- Root fitting of a drone's folding arm. It joins the arm tube to a hinge and folds down by 90°.
- Datum: the tube's axis and the flat face that butts against the fixed half, a ring 36 mm across.
- Arm tube: carbon fibre, 30 mm outside and 27 mm inside, its end 7 mm outboard of the face.
- Hinge pin: 6 mm in an 8 mm bush, level and crosswise, 26 mm below the axis and 8 mm inboard of the face. The fixed half has a slot 13.3 mm wide there, shared with two 1.5 mm washers. Its roof is 7.5 mm above the pin and can serve as the fold's stop.
- Latch: hooks a 4 mm pin, 25 mm above the axis and 16 mm outboard. Its cheeks stand 11.6 mm apart.
- Three leads, up to 4 mm thick, pass through and bend over a rubber ring, 28 mm across and 5 mm deep, set in the face.
- Load: 90 N upward, 419 mm outboard of the face.
- Outdoors, wet; 3,000 a year.

Thrust closes this joint: 90 N x 427 mm is 38 N m about the pin. Taken at the ring's centre, 26 mm above the pin, that is at most 1.5 kN, pressing on the face and pulling on the knuckle.

Socket, knuckle, latch lug and pinch lug in one piece, 3,000 times a year, call for die casting in A380. Only the butting face, the ring's recess and the socket are milled, and the holes are drilled and reamed in a jig.

The socket is 30.1 mm wide and grips 43 mm of tube. A slit and an M3 pinch screw take up the play, and two rivet holes near the mouth keep the tube from turning or pulling out. A window crosses the top. In the wet, carbon and stainless steel corrode the aluminium that they touch, so the casting is painted, and tube and rivets go in with insulating jointing compound.

The knuckle is 10 mm wide, for the slot less its washers. Its heel reaches 10 mm below the pin and meets the slot's roof at 90°. The catch pin sits in a 7 mm lug between the cheeks. Between the ring and the tube, the passage stays nearly 26 mm wide, which keeps its edge off the leads.

The model, in CadQuery:

```python
"""Fold sleeve."""

import math
import cadquery as cq

TUBE_D = 30  # roll-wrapped carbon tube 30 x 27
DRAFT = 1.5
SOCKET_PLAY = 0.1  # on the diameter of a tube's socket; the pinch screw takes it up
SOCKET_CHAMFER = 0.6
RIVET_HOLE = 3.3
RIVET_EDGE = 6.5  # a socket's mouth to its rivet
STEM_R = 18
STEM_L = 25  # middle of the fixed half to the butting face
PASSAGE_R = 13
SOCKET_R = 17.5
BAND_R = 18.5
BAND_L = 12
SLEEVE_WINDOW = (32, 10)
WINDOW_FLOOR = 11  # over the tube's axis
STOCK = 0.5  # left on die-cast faces that are machined
SLIT = 3
SLIT_L = 26
LUG_HALF = 7
LUG_L = 11
LUG_DROP = 27.5
PINCH_DROP = 22.5
HINGE_X = 17  # from the middle of the fixed half
HINGE_DROP = 26
CHEEK_R = 7.5
KNUCKLE_W = 10
KNUCKLE_R = 7.2
KNUCKLE_HEEL = 10  # the pin to the far edge of the fold's stop
LINER = (28, 20, 5)  # rubber mouths for the leads at the fold: seat, bore, depth
BUSH_D = 8
SLEEVE_L = 50
SLEEVE_SEAT = 7
LATCH_X = 19  # the latch's pivot, from the middle of the fixed half
LATCH_Z = 25
LATCH_REACH = 22  # pivot to catch pin
CATCH_D = 4
CLEAR = {3: 3.4, 4: 4.5, 5: 5.5}
PITCH = {3: 0.5, 4: 0.7, 5: 0.8, 6: 1}


def plain_hole(at, along, d, depth, **more):
    return dict(at=at, along=along, d=d, depth=depth, **more)


def tapped_hole(at, along, size, length):
    return plain_hole(at, along, size - PITCH[size], length + 4 * PITCH[size], tap=size, tap_depth=length + 2 * PITCH[size])


def pinch_holes(at, along, half):
    """A countersunk M3 screw across a slit lug: clear in the near half, tapped in the far one."""
    return [plain_hole(at, along, CLEAR[3], half - 0.5, countersink=7), tapped_hole(at, along, 3, 2 * half)]


def rivet_hole(at, along, wall):
    return plain_hole(at, along, RIVET_HOLE, wall + 0.5)


def cutter(hole):
    """The room of one hole, with its point, thread and countersink."""
    r, depth = hole.get("ream", hole["d"]) / 2, hole["depth"]
    mouth = [(r, -1)]
    if "tap" in hole:
        mouth = [(hole["tap"] / 2, -1), (hole["tap"] / 2, hole["tap_depth"]), (r, hole["tap_depth"])]
    if "countersink" in hole:
        mouth = [(hole["countersink"] / 2 + 1, -1), (r, hole["countersink"] / 2 - r)]
    body = turned([(0, -1), *mouth, (r, depth), (0, depth + r / math.tan(math.radians(59)))])
    return body.val().moved(cq.Location(cq.Plane(hole["at"], (1, 0, 0), hole["along"])))


def drill(part, holes):
    """Cuts the holes into the part in hand."""
    for hole in holes:
        part = part.cut(cq.Workplane(obj=cutter(hole)))
    return part


def turned(points, axis="Z"):
    """A body of revolution through (radius, station) points, about Z or X."""
    if axis == "X":
        points = [(s, r) for r, s in points]
    end = (1, 0, 0) if axis == "X" else (0, 1, 0)
    return cq.Workplane("XZ").polyline(points).close().revolve(360, (0, 0, 0), end)


def socket_bore(seat, mouth):
    """The machined room for the arm tube along +x, with its lead-in."""
    r = (TUBE_D + SOCKET_PLAY) / 2
    return turned([(0, seat), (r, seat), (r, mouth - SOCKET_CHAMFER), (r + SOCKET_CHAMFER + 1, mouth + 1), (0, mouth + 1)], "X")


def socket_core(seat, mouth, passage, stock, taper):
    """The room that a core leaves in a tube socket along +x, with stock on the seat and bore."""
    r = TUBE_D / 2 - stock
    return turned([(0, 0), (passage - 0.5, 0), (passage, seat + stock), (r - taper, seat + stock), (r, mouth), (0, mouth)], "X")


def socket_window(middle, width):
    """The cast notch across the top of a socket along +x, in which the tube shows."""
    lean, top = 0.5, BAND_R + 1
    corners = [(lean - width / 2, WINDOW_FLOOR), (width / 2 - lean, WINDOW_FLOOR), (width / 2, top), (-width / 2, top)]
    section = cq.Sketch().polygon([*corners, corners[0]]).vertices("<Y").fillet(2)
    return cq.Workplane("XZ", origin=(middle, 0, 0)).placeSketch(section).extrude(BAND_R, both=True, taper=-DRAFT)


PIN_X = HINGE_X - STEM_L  # the hinge, from the butting face
CATCH_X = LATCH_X + LATCH_REACH - STEM_L
SLEEVE_LUG_X = SLEEVE_L - 1 - LUG_L / 2


def sleeve_core():
    """The socket, the passage behind it, and the slit."""
    socket = socket_core(SLEEVE_SEAT, SLEEVE_L, PASSAGE_R, STOCK - 0.2, 1.1)
    passage = turned([(0, -STOCK), (PASSAGE_R - 0.55, -STOCK), (PASSAGE_R - 0.5, 0), (0, 0)], "X")
    corners = [
        (SLEEVE_L, SLIT / 2 + 0.3),
        (SLEEVE_L - SLIT_L, SLIT / 2 - 0.3),
        (SLEEVE_L - SLIT_L, 0.3 - SLIT / 2),
        (SLEEVE_L, -SLIT / 2 - 0.3),
    ]
    section = cq.Sketch().polygon([*corners, corners[0]]).vertices("<X").fillet(1)
    slit = cq.Workplane("XY", origin=(0, 0, -10)).placeSketch(section).extrude(-(LUG_DROP - 9))
    return socket.union(passage).union(slit)


def sleeve_casting():
    band, heel = SLEEVE_L - BAND_L, PIN_X - CHEEK_R
    body = turned([(0, -STOCK), (STEM_R, -STOCK), (STEM_R, band - 12), (SOCKET_R, band - 10), (SOCKET_R, band - 1), (BAND_R, band), (BAND_R, SLEEVE_L), (0, SLEEVE_L)], "X")
    nose = KNUCKLE_R * math.sqrt(0.5)
    knuckle = (
        cq.Workplane("XZ")
        .moveTo(PIN_X, KNUCKLE_R - HINGE_DROP)
        .threePointArc((PIN_X - nose, nose - HINGE_DROP), (PIN_X - KNUCKLE_R, -HINGE_DROP))
        .lineTo(heel, -HINGE_DROP - 3)
        .lineTo(heel, -HINGE_DROP - KNUCKLE_HEEL)
        .lineTo(-2, -HINGE_DROP - KNUCKLE_HEEL)
        .lineTo(22, -16)
        .lineTo(10, KNUCKLE_R - HINGE_DROP)
        .close()
        .extrude(KNUCKLE_W / 2, both=True, taper=DRAFT)
    )
    # the knuckle's root, up into the stem
    root = (
        cq.Workplane("XZ")
        .polyline([(0.5, -16), (0.5, -25), (22, -16)])
        .close()
        .extrude(KNUCKLE_W / 2, both=True, taper=DRAFT)
    )
    # the gusset is cored to a web
    pocket = (
        cq.Workplane("XZ", origin=(5, KNUCKLE_W / 2, -24))
        .slot2D(9.5 + 5, 5, 35)
        .extrude(3, taper=6)
    )
    # the hole for the bush is cored
    bush_core = (
        cq.Workplane("XY", origin=(PIN_X, 0, -HINGE_DROP))
        .polyline([
            (0, -KNUCKLE_W / 2),
            (BUSH_D / 2 - 0.5, -KNUCKLE_W / 2),
            (BUSH_D / 2 - 0.7, 0),
            (BUSH_D / 2 - 0.5, KNUCKLE_W / 2),
            (0, KNUCKLE_W / 2),
        ])
        .close()
        .revolve(360, (0, 0, 0), (0, 1, 0))
    )
    knuckle = knuckle.union(root).cut(pocket).cut(pocket.mirror("XZ")).cut(bush_core)
    # the catch pin's lug
    catch_lug = (
        cq.Workplane("XZ")
        .polyline([(1, 16), (CATCH_X + 9, 16), (CATCH_X + 4.5, LATCH_Z + 2), (CATCH_X + 2, LATCH_Z + 4.5), (CATCH_X - 3, LATCH_Z + 4.5)])
        .close()
        .extrude(3.5, both=True, taper=DRAFT)
    )
    pinch_lug = (
        cq.Workplane("XZ", origin=(SLEEVE_LUG_X, 0, -(LUG_DROP + 12) / 2))
        .placeSketch(cq.Sketch().rect(LUG_L, LUG_DROP - 12).vertices().fillet(2))
        .extrude(LUG_HALF, both=True, taper=DRAFT)
    )
    return (
        body.union(knuckle)
        .union(catch_lug)
        .union(pinch_lug)
        .cut(sleeve_core())
        .cut(socket_window(*SLEEVE_WINDOW))
    )


SLEEVE_RIVETS = [rivet_hole((SLEEVE_L - RIVET_EDGE, side * BAND_R, 0), (0, -side, 0), BAND_R - TUBE_D / 2) for side in (1, -1)]
SLEEVE_HOLES = [
    *pinch_holes((SLEEVE_LUG_X, -LUG_HALF, -PINCH_DROP), (0, 1, 0), LUG_HALF),
    *SLEEVE_RIVETS,
    plain_hole((PIN_X, KNUCKLE_W / 2, -HINGE_DROP), (0, -1, 0), BUSH_D - 0.2, KNUCKLE_W + 2, ream=BUSH_D, countersink=BUSH_D + 0.8),
    plain_hole((CATCH_X, 3.5, LATCH_Z), (0, -1, 0), CATCH_D - 0.2, 9, ream=CATCH_D),
]

sleeve = (
    sleeve_casting()
    .cut(cq.Workplane("YZ").circle(STEM_R + 0.4).extrude(-2))  # the butting face
    .cut(cq.Workplane("YZ").circle(LINER[0] / 2).extrude(LINER[2]))
    .cut(socket_bore(SLEEVE_SEAT, SLEEVE_L))
)

result = drill(sleeve, SLEEVE_HOLES)
```
